Inside an aluminium eyepiece housing, a stack of lenses has to be clamped with about 40 N at assembly, yet a workshop must be able to release it. Heights are from the housing's open end. The last lens shows a convex face of 46 mm radius with its vertex at 13.5 mm, and must be touched on a 22.5 mm circle, which lies at 14.9 mm. The housing has an M24.5 x 0.5 thread from 1.5 to 13 mm, then narrows to 23.85 mm at 15.2 mm. Another piece fills the first 5.5 mm. The light is 22.2 mm across at the lens. At 40 °C, the warmest it gets, the housing outgrows the glass by 0.003 mm; even then this part must not unscrew itself, and nothing that smears may reach the lens. The eyepiece is cleaned with ethanol. Yearly need: 50,000.

The glass lies 1.9 mm beyond the end of the thread, so the ring carries a plain nose 2 mm long and 23.8 mm across that reaches past it. The threaded part is 3.3 mm long and stops 0.45 mm short of the thread's end, so the ring always lands on glass and never on the end of its thread.

The bore is 22.2 mm for the light, opened by a 0.15 mm chamfer to the 22.5 mm contact edge. At 40 °C the clamp force is lost, so alcohol-proof lacquer locks the thread at the far end, which the 7 mm length keeps away from the lens. Two slots, 2 mm wide and 1 mm deep, take a pin wrench. They lie in a plain end below the thread's root, so milling leaves no burr on the thread.

It is turned from aluminium 6061-T6, with nose, seat and thread in one chucking, and anodised matte black.

CAD program (FreeCAD, mm):

```python
"""Retaining ring. Z = 0 is its slotted end, 7.9 mm from the housing's open end; +Z points to the lens."""

import FreeCAD as App
import Part
from FreeCAD import Vector

BODY_D = 28
EDGE_BREAK = 0.1
THREAD_D = 24.5
SEAT_D = 22.5  # the ring touches the glass on this circle
RING_BORE = 22.2
RING_CHAMFER = (SEAT_D - RING_BORE) / 2
RING_L = 7
NOSE_D = 23.8  # both ends of the ring lie under the thread's root
NOSE_L = 2
NOSE_CONE = (THREAD_D - NOSE_D) / 2
SLOT_W = 2
SLOT_DEPTH = 1

step = RING_L - NOSE_L
points = [
    (RING_BORE / 2 + RING_CHAMFER, 0),
    (NOSE_D / 2 - EDGE_BREAK, 0),
    (NOSE_D / 2, EDGE_BREAK),
    (NOSE_D / 2, SLOT_DEPTH),
    (THREAD_D / 2, SLOT_DEPTH + NOSE_CONE),
    (THREAD_D / 2, step - NOSE_CONE),
    (NOSE_D / 2, step),
    (NOSE_D / 2, RING_L - EDGE_BREAK),
    (NOSE_D / 2 - EDGE_BREAK, RING_L),
    (RING_BORE / 2 + RING_CHAMFER, RING_L),
    (RING_BORE / 2, RING_L - RING_CHAMFER),
    (RING_BORE / 2, RING_CHAMFER),
]
profile = Part.Face(Part.makePolygon([Vector(r, 0, z) for r, z in points + points[:1]]))
ring = profile.revolve(Vector(0, 0, 0), Vector(0, 0, 1), 360)
# two slots for the wrench
ring = ring.cut(Part.makeBox(BODY_D, SLOT_W, SLOT_DEPTH, Vector(-BODY_D / 2, -SLOT_W / 2, 0)))

result = ring
Part.show(result)
```
